- Houses the switchgear of a welding positioner, on the side of its chassis.
- Datum: centre of the box's back, seen from the front; x right, y up, depth forward.
- Mounting plate behind: x -231 to 234, y -196 to 207; the box stays within it. Two feet are welded to its back.
- Panel: 370 × 300 mm on four 10 mm standoffs at (±172, ±137), pressed into 7.1 mm holes. Equipment and wires reach 140 mm depth.
- Five M20 glands below, at x = -150, -100, -50, 60 and 150.
- Main switch, speed knob and start button, 22 mm size, on the left side.
- Spare 25 mm entry on top, closed by a plug.
- Earth screw M4 through the back at (-190, -162).
- Lid: closes on a gasket round the rim; three M4 press-in nuts (5.4 mm holes), one above at x = 25, two below at x = ±140.
- A hand pendant rests on top. Dust and spatter. 40 a year.

Around the 370 × 300 mm panel I leave room for fingers and cable bends, which gives 406 × 356 mm and stays on the mounting plate. A depth of 150 mm clears the wires at 140.

The box is one blank of 1.5 mm DC01, laser-cut with all its holes and folded up on four sides. That needs no tool of its own. The sides meet at their inner edges and are welded shut there, so dust can't enter at the corners. The rim is dressed by 0.3 mm, since it presses on the gasket and hands work over it.

Glands are in the bottom, where drips and spatter don't collect, 50 mm from the back. The three operators sit 108 mm forward on the left side, so their contact blocks lie in front of the panel. The spare entry is 30 mm from the back.

The holes for the lid's nuts are 7.5 mm behind the rim, within reach of a short skirt.

CAD program (CadQuery, mm):

```python
"""Control box."""

import cadquery as cq

BOX_W = 406
BOX_H = 356
BOX_DEPTH = 150
SHEET_T = 1.5
LID_SCREW_AT = 13
LID_SCREWS = [(25, 1), (-140, -1), (140, -1)]  # along the edge; top or bottom edge
GASKET_SQUEEZED = 4
GLAND_X, GLAND_AT, GLAND_D = (-150, -100, -50, 60, 150), 50, 20
PLUG_AT, PLUG_D = (169, 30), 25
KNOB_Y, KNOB_AT, BUTTON_HOLE = (95, 15, 150), 108, 22.3  # main switch, speed knob and start button
PANEL_SCREWS = [(x, y) for x in (-172, 172) for y in (-137, 137)]
FRAME_EARTH_AT = (-190, -162)
CLEAR = {3: 3.4, 4: 4.5, 5: 5.5, 6: 6.6, 8: 9, 10: 11, 12: 13.5, 16: 17.5, 30: 33}
CLINCH_HOLE = 5.4  # for an M4 self-clinching nut
SHEET_BREAK = 0.3
UP = (True, True, False)


def channel_section(plane, width, depth, radius):
    """The section of a sheet with two edges bent up."""
    bend = radius + SHEET_T
    return (
        cq.Workplane(plane)
        .moveTo(-width / 2, depth)
        .lineTo(-width / 2, bend)
        .tangentArcPoint((bend, -bend))
        .lineTo(width / 2 - bend, 0)
        .tangentArcPoint((bend, bend))
        .lineTo(width / 2, depth)
        .lineTo(width / 2 - SHEET_T, depth)
        .lineTo(width / 2 - SHEET_T, bend)
        .tangentArcPoint((-radius, -radius))
        .lineTo(-width / 2 + bend, SHEET_T)
        .tangentArcPoint((-radius, radius))
        .lineTo(-width / 2 + SHEET_T, depth)
        .close()
    )


def tray(width, height, depth, radius=SHEET_T):
    """A sheet with four sides bent up, which meet at their inner edges; the rim's edges are broken."""
    bend, corner = radius + SHEET_T, SHEET_T + 0.2
    walls = cq.Workplane("XY").workplane(offset=bend)
    return (
        channel_section("XZ", width, depth, radius)
        .extrude(height / 2 - bend, both=True)
        .union(channel_section("YZ", height, depth, radius).extrude(width / 2 - bend, both=True))
        .union(
            walls.pushPoints([(0, s * (height - SHEET_T) / 2) for s in (-1, 1)])
            .box(width - 2 * corner, SHEET_T, depth - bend, centered=UP)
        )
        .union(
            walls.pushPoints([(s * (width - SHEET_T) / 2, 0) for s in (-1, 1)])
            .box(SHEET_T, height - 2 * corner, depth - bend, centered=UP)
        )
        .edges(">Z")
        .filter(lambda edge: edge.Length() > 2 * SHEET_T)
        .chamfer(SHEET_BREAK)
    )


def on_side(width, height, side, along, z):
    """A place on the outside of a tray's side ("+x", "-y", ...), with +z pointing outward."""
    s = 1 if side[0] == "+" else -1
    if side[1] == "x":
        return cq.Plane((s * width / 2, along, z), (0, 1, 0), (s, 0, 0))
    return cq.Plane((along, s * height / 2, z), (1, 0, 0), (0, s, 0))


def side_holes(body, width, height, holes):
    for side, along, z, d in holes:
        body = body.cut(cq.Workplane(on_side(width, height, side, along, z)).circle(d / 2).extrude(-SHEET_T))
    return body


LID_Z = BOX_DEPTH + GASKET_SQUEEZED + SHEET_T
STANDOFF_HOLE = {3: 4.2, 5: 7.1}
BOX_HOLES = ([("-y", x, GLAND_AT, GLAND_D + 0.4) for x in GLAND_X] + [("-x", y, KNOB_AT, BUTTON_HOLE) for y in KNOB_Y] + [("+y", *PLUG_AT, PLUG_D)]
             + [("+y" if s > 0 else "-y", x, LID_Z - LID_SCREW_AT, CLINCH_HOLE) for x, s in LID_SCREWS])

# its four corners are welded shut; the beads are left out
box = tray(BOX_W, BOX_H, BOX_DEPTH)
box = side_holes(box, BOX_W, BOX_H, BOX_HOLES)
box = box.cut(cq.Workplane("XY").pushPoints(PANEL_SCREWS).circle(STANDOFF_HOLE[5] / 2).extrude(SHEET_T))
box = box.cut(cq.Workplane("XY").pushPoints([FRAME_EARTH_AT]).circle(CLEAR[4] / 2).extrude(SHEET_T))

result = box
```
